Two forward cameras of a driverless vehicle look across each other through openings in a plastic skin. Each is held from the steel frame behind, so that the skin can move without turning it.

- Datum: the front face of a level 40 mm frame bar.
- The camera's seat is centred 152 mm ahead of it and 222 mm from the vehicle's middle, level with the bar. It faces forward, turned 32 degrees toward the middle.
- The camera weighs 22 g and has an M18 barrel with a nut behind. A 3 mm peg, 14 mm above the barrel's axis, sets it upright.
- A foam ring 35 mm wide and 40 mm high seals between seat and skin. It reaches 22.5 mm above the barrel's axis.
- It must not ring with the tower, which sways at about 16 Hz.
- 800 a year, for left and right.

One strip of 3.04 mm S235, 44 mm wide, makes both seat and arm. A single 58 degree fold sets the camera's 32 degree turn. The arm stands on edge, so it is stiff up and down. Sideways it is softer: 138 mm long and carrying about 0.1 kg at its end, it still comes to roughly 80 Hz, well above the tower.

The laser cuts an 18.2 mm hole for the barrel and two 3.2 mm peg holes, 14 mm above and below it. Only one is used at a time. Turned over, the same bracket serves the other side with its peg still on top. The free end's corners are cut off by 9 mm. The arm's square end is welded to the bar.

The part in CadQuery (millimetres):

```python
"""Lower camera bracket. y runs aft, and the frame bar's front face lies at y = -1237. z runs outward, from 217 beside the vehicle's middle.
x runs across the strip, which is up and down on the vehicle; x = 0 is the bar's mid-height."""

import math
import cadquery as cq

SIDES = (-1, 1)  # right, left
CAMERA_HOLE = 18
PEG_AT = 14
PEG_HOLE = 3.2
CAMERA_DEPTH = 8.9
CAMERA_TAB = (44, 24, 17)
TOWER_CREASE = ((615, 185, -1422), (1490, 344, -1377))  # z, x, y of the slanted crease
TOWER_SCREW_Y = -1217
EYES = ((174, 1596), (217, 1352))  # x and z of the cameras on their wedges
EYE_TURN = 32
EYE_BASE = (20, 40)
TUBE = 40
PLATE_T = 3.04


def tan(degrees):
    return math.tan(math.radians(degrees))


def crease(z):
    """x and y of the tower's crease at a height."""
    (z0, x0, y0), (z1, x1, y1) = TOWER_CREASE
    share = (z - z0) / (z1 - z0)
    return x0 + share * (x1 - x0), y0 + share * (y1 - y0)


def bend_radius(thickness):
    return 1.5 * thickness


TOWER_FRONT_Y = TOWER_SCREW_Y - TUBE / 2
width, foot, tip = CAMERA_TAB

# the tab's way from its bend to its free end, and the way square to it
run = cq.Vector(0, -math.sin(math.radians(EYE_TURN)), math.cos(math.radians(EYE_TURN)))
inward = cq.Vector(0, run.z, -run.y)

# corners of the sheet's middle plane
face = cq.Vector(0, crease(EYES[1][1])[1] - EYE_BASE[0] * tan(EYE_TURN), 0)
middle = face + inward * (CAMERA_DEPTH + PLATE_T / 2)
end = middle + run * tip
bend = middle - run * foot
root = cq.Vector(0, TOWER_FRONT_Y, bend.z)

# from the middle plane to the sheet's inner face
end_step = inward * (PLATE_T / 2)
bend_step = cq.Vector(0, tan((90 - EYE_TURN) / 2), 1) * (PLATE_T / 2)
root_step = cq.Vector(0, 0, PLATE_T / 2)

profile = [
    end - end_step,
    bend - bend_step,
    root - root_step,
    root + root_step,
    bend + bend_step,
    end + end_step,
]

bracket = (
    cq.Workplane("YZ")
    .polyline([(p.y, p.z) for p in profile])
    .close()
    .extrude(width / 2, both=True)
    .edges(cq.selectors.NearestToPointSelector((bend + bend_step).toTuple()))
    .fillet(bend_radius(PLATE_T))
    .edges(cq.selectors.NearestToPointSelector((bend - bend_step).toTuple()))
    .fillet(bend_radius(PLATE_T) + PLATE_T)
)

# corners cut off the free end
for s in SIDES:
    bracket = bracket.edges(
        cq.selectors.NearestToPointSelector((s * width / 2, end.y, end.z))
    ).chamfer(9)

# camera opening and pegs
tab = cq.Plane(origin=middle.toTuple(), xDir=(-1, 0, 0), normal=inward.toTuple())
opening = cq.Workplane(tab).circle((CAMERA_HOLE + 0.2) / 2).extrude(PLATE_T, both=True)
pegs = (
    cq.Workplane(tab)
    .pushPoints([(s * PEG_AT, 0) for s in SIDES])  # an eye's bracket is turned over for the other side
    .circle(PEG_HOLE / 2)
    .extrude(PLATE_T, both=True)
)

result = bracket.cut(opening).cut(pegs)
```
